- Swinging valve of a pool cleaner. It shuts two ports in turn, and each closure stops a column of water.
- Datum: its pivot, a fixed steel sleeve 6 mm outside and 30 mm long.
- Seats: two flat walls 47° apart, each 6 mm off the pivot's axis. It must swing 18° between them.
- Ports: up to 25 mm wide, beginning 8 mm from the pivot along the seat and ending 52 mm from it.
- Side cheeks: 30 mm apart at the pivot, closing slightly toward one of the seats, to about 29.4 mm.
- Load: 0.3 bar on up to 930 mm² of port, about 28 N, some six times a second for 1,200 hours.
- Chlorinated water with sand; grit up to 8 mm passes beside it.
- 30,000 a year.

Some 26 million knocks on a hard seat, with sand between, call for a tough elastomer, so the wedge is TPU.

The included angle follows from the seats: 47° less 18° of swing is 29°. The flanks run to 58 mm from the pivot, 6 mm past the ports' far edge, and the 28.8 mm width laps a 25 mm port by 1.9 mm on each side. That width also leaves 0.6 mm to each cheek at the pivot.

The bore is 6.6 mm on the 6 mm sleeve, loose enough for each flank to settle on its seat. It does not lie quite flat: the draft of 0.6° sets its sides 0.15 mm lower than its middle, which leaves a slit of up to 0.13 mm along a port's sides. Over 44 mm on both sides that is 12 mm² at most, about 1% of the port, too little to keep the water column moving. The nose has a radius of 5.2 mm and so stays 0.8 mm clear of both seats; only the flanks touch.

A solid wedge, 40 mm thick at its base, would cool slowly and sink. Pockets from both sides leave flank walls of about 4.6 mm and a web in the middle, where the mould parts. Round the bore the walls are thinner: 2.4 to 2.8 mm toward the pockets, and 1.9 mm at the nose, falling to 1.6 mm at its ends. Even if all 28 N hung on the nose, its two sides would carry only 0.3 N/mm².

CAD program (CadQuery, mm):

```python
"""Wedge valve. The hammer: its flanks shut the two ports in turn"""

import math
import cadquery as cq

DRAFT = 0.6  # degrees, on the deep faces of the mouldings
APEX_R = 6
UPPER_SEAT, LOWER_SEAT = 27, 20  # degrees from one common line to the seat on either side of it; their sum is the angle between the seats
SPACER_D = 6
VALVE_BORE = SPACER_D + 0.6  # loose, so that each flank can settle on its seat
NOSE_R, NOSE_L = APEX_R - 0.8, 4  # the wedge's nose stays clear of the seats, and its flanks begin that far on
SWING, WEDGE_L, WEDGE_W, WEDGE_WALL = 18, 58, 28.8, 4.6


def sin(angle):
    return math.sin(math.radians(angle))


def cos(angle):
    return math.cos(math.radians(angle))


def tan(angle):
    return math.tan(math.radians(angle))


def polar(radius, angle):
    return radius * cos(angle), radius * sin(angle)


def taper(length):
    """What a face of that length leans by its draft."""
    return abs(length) * tan(DRAFT)


def mirrored(points):
    """Half an outline, completed across its first axis."""
    return [*points, *((x, -y) for x, y in reversed(points) if y)]


half, side = (UPPER_SEAT + LOWER_SEAT - SWING) / 2, WEDGE_W / 2


def wedge_face(inset, z):
    """The wedge's section, with the pivot's axis at the origin and its base toward +X."""
    r, nose = APEX_R - inset, NOSE_R - inset
    start, corner = (
        (along * cos(half) - r * sin(half), along * sin(half) + r * cos(half))
        for along in (NOSE_L, WEDGE_L - inset)
    )
    foot = polar(nose, 90 + 2 * half)
    return (
        cq.Workplane("XY", origin=(0, 0, z))
        .polyline(mirrored([foot, start, corner, (WEDGE_L + 2 - inset, 3)]))
        .threePointArc((-nose, 0), foot)
        .wire()
        .val()
    )


def pocket_face(wall, z):
    """The pocket's section inside that wall, rounded at all corners but the one on the axis."""
    corners = [(x, (APEX_R - wall) / cos(half) + x * tan(half)) for x in (WEDGE_L - 2.6 - wall, 1.2 + wall)]
    points = mirrored([(WEDGE_L + 1.5 - wall, 0), *corners])
    face = cq.Face.makeFromWires(cq.Wire.makePolygon([cq.Vector(x, y, z) for x, y in points], close=True))
    return face.fillet2D(1.5, [v for v in face.Vertices() if abs(v.Y) > 0.01]).outerWire()


body = cq.Solid.makeLoft([wedge_face(0, 0), wedge_face(taper(side), side)], True)
pocket = cq.Solid.makeLoft([pocket_face(WEDGE_WALL + 0.3, 2.2), pocket_face(WEDGE_WALL, side + 1)], True)
bore = cq.Solid.makeCone(VALVE_BORE / 2, VALVE_BORE / 2 + taper(side), side)

wedge = (
    cq.Workplane(obj=body)
    .cut(cq.Workplane(obj=pocket))
    .cut(cq.Workplane(obj=bore))
    .mirror("XY", union=True)
)

result = wedge
```
